At a stepper's rear this part lines the stator, leads the wires between coils and carries the connector board; 100,000 a year. Zero is the stack's rear face. Eight slots, 33.5 mm deep and half of them ours, lie between a 19 mm radius and octagon flats at 24.8 mm, beside 6 mm poles. Each pole takes 64 turns of 0.4 mm wire, 4.6 mm high at the ends. A needle travels the 1.8 mm slot mouths out to 23 mm radius; wires from coil to coil must stay clear of it, and eight leads are laid round the inside afterwards. The 1.2 mm board rests at 6.3 mm, with 2 mm holes at (±12.8, -23.5). The connector's 17.4 mm wide back, at y = -29.5, reaches down to 0.2 mm and pushes inwards with 40 N; pulls are equal, and land the board on the housing's wall once it has moved 0.4 mm. The housing's floor is at 9.3 mm, the winding's heat 116 °C.

Several jobs in one place favour a moulding, in PA6-GF30 for the heat. Liners of 0.9 mm reach 16.6 mm into the slots, with 0.6° of draft.

The needle decides where the wires go. Eight guide posts stand 24 mm from the axis, beyond its reach, and wires from coil to coil pass behind them, 4.8 mm above the stack. Each post grows from a rib that runs down the liner, so it draws straight from the mould. The inner cheeks are 8.5 mm high, against 5.8 mm outside, to hold the leads laid round them later.

Two 3 mm posts carry the board at 6.3 mm. Their 1.8 mm studs are hot-staked to 3 mm heads, and two ribs prop the board nearer the connector. The posts are joined along one side to the 1 mm outer cheek; how they bear a pull of 20 N each, or the 0.4 mm of bending that lands the board on the housing's wall, is to be tested. A push meets the 0.9 mm apron, which ends 0.1 mm from the connector's back and lies mostly on the stack's face.

The model, in CadQuery:

```python
"""Rear insulator. Guides keep the wires from coil to coil out of the needle's lanes; the leads are laid round the high inner cheeks after winding.
The board is hot-staked on two posts and propped by two ribs; an apron covers the header's pins and takes the push of the plug."""

import math
import cadquery as cq

FRAME = 56.4
REAR_H = 11.5
POLES = 8
POLE_W = 6
SHOE_R = 19
YOKE_R = 24.8
MOUTH_W = 1.8
SLOT_R = 0.3
HOOD_Y = 36.5
LINER_T = 0.9  # as thin as glass-filled nylon fills over this depth
LINER_PLAY, LINER_L, LINER_DRAFT = 0.05, 16.6, 0.6
CAP_T, CAP_R, CHEEK_T, CHEEK_H, CHEEK_R, GUIDE_H = 0.9, 0.7, 1, 5.8, 1.5, 8.5
POST_X, POST_Y, POST_D = 12.8, 23.5, 3  # on the yoke, outside the slots that the needle travels
STUD_D = 1.8
STAKE_D = 3
STAKE_H = 0.6
RIB_X, RIB_Y, RIB_L, RIB_T = 5, 25.7, 3.4, 1
GUIDE_R, GUIDE_L, GUIDE_W, GUIDE_ROOT, SHELF_H = 24, 2.2, 1.4, 0.25, 4.8  # wire guides at the slots' bottoms, beyond the needle's tip
LINED = LINER_PLAY + LINER_T
GUIDE_D = MOUTH_W - 2 * (LINER_L + SHELF_H) * math.tan(math.radians(LINER_DRAFT))  # where the wires lie
BOARD_Z, BOARD_T = 4, 1.2
WING_W = 30
WING_IN = 21.2
WING_OUT = 25.8
HEADER_W = 17.4
HEADER_L = 7
BOARD_TOP = BOARD_Z + BOARD_T
APRON_Y = HOOD_Y - HEADER_L - 0.1
SLOT_ANGLE = 180 / POLES
POSTS = [(-POST_X, -POST_Y), (POST_X, -POST_Y)]


def lean(height):
    """How far a drafted wall leans over a height."""
    return height * math.tan(math.radians(LINER_DRAFT))


def octagon(flat_r):
    """The yoke's outline, with a flat behind each pole."""
    return cq.Sketch().regularPolygon(flat_r / math.cos(math.radians(SLOT_ANGLE)), POLES, SLOT_ANGLE)


def winding_slots(inset=0):
    """The eight slots between yoke, poles and pole shoes, drawn in by inset."""
    return (
        octagon(YOKE_R - inset)
        .circle(SHOE_R + inset, mode="s")
        .parray(FRAME / 4, 0, 360, POLES)
        .rect(FRAME / 2, POLE_W + 2 * inset, mode="s")
        .reset()
        .vertices()
        .fillet(SLOT_R)
        .reset()
    )


def slot_mouths(height):
    """The openings between the shoes, which the winding needle passes; they widen from z = 0 to the given height."""
    widening = 2 * lean(abs(height))
    return (
        cq.Workplane("XY", origin=(0, 0, height))
        .polarArray(SHOE_R, SLOT_ANGLE, 360, POLES)
        .rect(POLE_W + widening, MOUTH_W + widening)
        .extrude(-height, taper=LINER_DRAFT)
    )


def slot_plugs(inset):
    """The slots drawn in by inset, narrowing down into the stack."""
    return cq.Workplane("XY").placeSketch(winding_slots(inset)).extrude(-LINER_L, taper=LINER_DRAFT)


def insulator(inner_h):
    """Liners of even wall reach down into the slots; caps cover the poles; an outer and an inner cheek keep the end turns."""
    liners = slot_plugs(LINER_PLAY).cut(slot_plugs(LINED)).cut(slot_mouths(-LINER_L))

    outer_outline = octagon(YOKE_R - LINED + CHEEK_T).vertices().fillet(CHEEK_R).reset()
    outer_bore = (
        cq.Workplane("XY", origin=(0, 0, CHEEK_H))
        .placeSketch(octagon(YOKE_R - LINED + lean(CHEEK_H)))
        .extrude(-CHEEK_H, taper=LINER_DRAFT)
    )
    outer_cheek = (
        cq.Workplane("XY").placeSketch(outer_outline).extrude(CHEEK_H, taper=LINER_DRAFT).cut(outer_bore)
    )

    cheek_r = SHOE_R + LINED
    inner_cheek = (
        cq.Workplane("XZ")
        .polyline(
            [
                (cheek_r - CHEEK_T, 0),
                (cheek_r, 0),
                (cheek_r - lean(inner_h), inner_h),
                (cheek_r - CHEEK_T + lean(inner_h), inner_h),
            ]
        )
        .close()
        .revolve(360, (0, 0, 0), (0, 1, 0))
        .cut(slot_mouths(inner_h))
    )

    cap = (
        cq.Workplane("XY")
        .box(YOKE_R - SHOE_R - LINER_T, POLE_W + 2 * LINED, CAP_T, centered=(True, True, False))
        .edges("|X and >Z")
        .fillet(CAP_R)
        .val()
    )
    caps = (
        cq.Workplane("XY")
        .polarArray((SHOE_R + YOKE_R) / 2 - LINER_PLAY, 0, 360, POLES)
        .eachpoint(lambda loc: cap.moved(loc))
    )
    return liners.union(outer_cheek).union(inner_cheek).union(caps)


def wire_guide():
    """A rib in the slot's bottom that rises as a post; the wires from coil to coil lie behind the post, on the rib's end."""
    foot = (
        cq.Sketch()
        .circle(MOUTH_W / 2)
        .push([(GUIDE_L / 2, 0)])
        .rect(GUIDE_L, GUIDE_W)
        .reset()
        .clean()
        .vertices("<X")
        .fillet(GUIDE_ROOT)
        .reset()
    )
    post = (
        cq.Workplane("XY", origin=(0, 0, SHELF_H))
        .circle(GUIDE_D / 2)
        .extrude(GUIDE_H - SHELF_H, taper=LINER_DRAFT)
    )
    return (
        cq.Workplane("XY", origin=(0, 0, -LINER_L))
        .placeSketch(foot)
        .extrude(LINER_L + SHELF_H, taper=LINER_DRAFT)
        .union(post)
    )


def is_guide_root(edge):
    """The long edges where the guides' ribs meet the liners' walls."""
    center = edge.Center()
    return edge.Length() > LINER_L and GUIDE_R + GUIDE_L / 2 < math.hypot(center.x, center.y) < GUIDE_R + GUIDE_L


staked = True

post_h = REAR_H - BOARD_TOP
guide = wire_guide().val()
guides = (
    cq.Workplane("XY")
    .polarArray(GUIDE_R, SLOT_ANGLE, 360, POLES)
    .eachpoint(lambda loc: guide.moved(loc))
)
part = insulator(GUIDE_H).union(guides)
part = part.edges().filter(is_guide_root).fillet(GUIDE_ROOT)

# two guides end under the board
part = part.cut(
    cq.Workplane("XY", origin=(0, -(WING_IN + WING_OUT) / 2, post_h))
    .rect(WING_W, WING_OUT - WING_IN)
    .extrude(GUIDE_H)
)

apron = cq.Workplane("XY", origin=(0, -APRON_Y, 0)).box(
    HEADER_W, APRON_Y - YOKE_R + LINER_T / 2, LINER_T, centered=(True, False, False)
)
posts = cq.Workplane("XY").pushPoints(POSTS).circle(POST_D / 2).extrude(post_h, taper=LINER_DRAFT)
ribs = (
    cq.Workplane("XY")
    .pushPoints([(-RIB_X, -RIB_Y), (RIB_X, -RIB_Y)])
    .rect(RIB_T, RIB_L)
    .extrude(post_h, taper=LINER_DRAFT)
)
studs = (
    cq.Workplane("XY", origin=(0, 0, post_h))
    .pushPoints(POSTS)
    .circle(STUD_D / 2)
    .extrude(BOARD_T + (0 if staked else STAKE_H * (STAKE_D / STUD_D) ** 2))
)
part = part.union(apron).union(posts).union(ribs).union(studs)
if staked:
    part = part.union(
        cq.Workplane("XY", origin=(0, 0, post_h + BOARD_T))
        .pushPoints(POSTS)
        .circle(STAKE_D / 2)
        .extrude(STAKE_H)
    )

result = part
```
